Eight ceramic lamp sockets sit loosely in seats in the underside of a tower's foot. One part has to keep them all there, stop them from turning and let their leads out downwards. Fifty a year.

Datum: tower axis. The sockets stand on a radius of 77 at 0, 60, 90, 120, 180, 240, 270 and 300°. Under each is a lead boss, 15 × 9 and 4 high, its long side parallel to the 0° line. The ceramic varies by up to 0.5 and must float.

The foot's underside is flat inside a recess 188 across. It has M4 threads on a radius of 52 at 45, 135, 225 and 315°, M6 rods ending flush on a radius of 69 at 30, 150, 210 and 330°, and a central cable bore of 50. Plugging in a lamp pushes a socket down with about 50 N.

A flat plate under all eight sockets does the three jobs at once. Each boss drops into a slot of 16 × 9.6. That leaves 1 mm lengthwise and 0.6 across, so the ceramic floats, while the slot's flanks stop it from turning. The leads pass straight down.

The plate is 184 across, 2 clear of the recess all round, and leaves 7 outside the slots at 0° and 180°. The central hole is 45, smaller than the foot's bore, so a grommet in the plate guards the cables. Four 4.5 mm holes take the screws, and there is an 18 mm hole at each rod.

The sockets at 0, 90, 180 and 270° lie farthest from a screw, 40 outside a line between two screws. There, 50 N gives 2 N m over the 69 of 2 mm sheet between the screw holes, about 44 MPa. 5052-H32 carries that. It is laser cut and tumbled, with no folds.

The part in build123d (millimetres):

```python
"""Socket plate."""

import math
from build123d import *

SHEET_T = 2
LAMP_CIRCLE = 77
LAMP_ANGLES = (0, 60, 90, 120, 180, 240, 270, 300)  # two banks of three, and one lamp on each flank
SOCKET_PLAY = 1
SOCKET_BOSS = (15, 9, 4)
ROD_CIRCLE = 69
ROD_ANGLES = (30, 150, 210, 330)
SOCKET_PLATE_D, SOCKET_PLATE_BORE, SOCKET_SCREW_CIRCLE = 184, 45, 52
CLEAR = {3: 3.4, 4: 4.5, 5: 5.5, 6: 6.6, 8: 9, 10: 11}
TOP = (Align.CENTER, Align.CENTER, Align.MAX)


def turned(point, angle, about=(0, 0)):
    c, s = math.cos(math.radians(angle)), math.sin(math.radians(angle))
    return (about[0] + point[0] * c - point[1] * s, about[1] + point[0] * s + point[1] * c)


def polar(radius, angles, about=(0, 0)):
    return [turned((radius, 0), a, about) for a in angles]


def holes(plane, points, d, depth):
    """Round holes from the plane down into the piece being built."""
    with Locations(*[plane.location * Pos(*p) for p in points]):
        Cylinder(d / 2, depth, align=TOP, mode=Mode.SUBTRACT)


def level(z):
    return Plane.XY.offset(z)


LAMPS, RODS = polar(LAMP_CIRCLE, LAMP_ANGLES), polar(ROD_CIRCLE, ROD_ANGLES)
SOCKET_SCREWS = polar(SOCKET_SCREW_CIRCLE, (45, 135, 225, 315))

with BuildPart() as plate:
    with BuildSketch():
        Circle(SOCKET_PLATE_D / 2)
        Circle(SOCKET_PLATE_BORE / 2, mode=Mode.SUBTRACT)
        with Locations(*LAMPS):
            SlotOverall(SOCKET_BOSS[0] + SOCKET_PLAY, SOCKET_BOSS[1] + 0.6, mode=Mode.SUBTRACT)  # its flanks keep the socket from turning
    extrude(amount=SHEET_T)
    holes(level(SHEET_T), RODS, 18, SHEET_T)
    holes(level(SHEET_T), SOCKET_SCREWS, CLEAR[4], SHEET_T)

result = plate.part
```
